If the lower switch of a screw lift fails, the nut needs a solid stop before it reaches the drive chain. Four screws per robot, so 240 a year.

Measure up from the top of the sprocket's hub, 34 in diameter, on which the screw stands. The screw is 16 over its crests; a plain band runs from 0 to 3, a relief groove to 11, then the thread starts. The stop must slide on from the screw's 12 mm lower end. It turns with the screw.

The nut's flat underside normally comes down to 19. Screw heads under it reach 11.5 lower, and the chain's top is at 2.7. A fork below the nut leaves a hole of 21 round the screw. The thread opens the nut's face to 16.5. One nut may land alone with the lift drive's full 5 kN. The area is greasy.

The stop can be a plain ring standing on the hub, so that the sprocket takes the blow and the joint between ring and screw doesn't.

Its height settles first. Below 14.2 the screw heads touch the chain; at 19 the nut would land in every normal stroke. I choose 17: 2 below the normal stop, with the heads still 2.8 clear of the chain.

The bore is 16.1, to slide over the crests. The outside is 20, which leaves 0.5 all round in the fork's hole. The nut then lands on a ring from 16.5 to 20, about 100 mm², and 5 kN gives 50 MPa, easy for steel.

I turn it from free-cutting bar and face the parted side, because the length decides where the nut stops. It is zinc plated, and retaining compound keeps it on the screw.

The model, in CadQuery:

```python
"""Stop collar."""

import cadquery as cq

SLOT_Z = 126
SEAT_Z = SLOT_Z - 1
OVERTRAVEL = 2
SPROCKET_L = 25
SCREW_D = 16
FLANGE_T = 8
SPACER_T = 3
SCREW_Z = SEAT_Z + FLANGE_T + SPACER_T + SPROCKET_L
NUT_Z = 180
COLLAR_D, COLLAR_BORE, COLLAR_L = 20, SCREW_D + 0.1, NUT_Z - OVERTRAVEL - SCREW_Z


def sleeve(outside, bore, length):
    return cq.Workplane("XY").circle(outside / 2).circle(bore / 2).extrude(length)


result = sleeve(COLLAR_D, COLLAR_BORE, COLLAR_L)
```
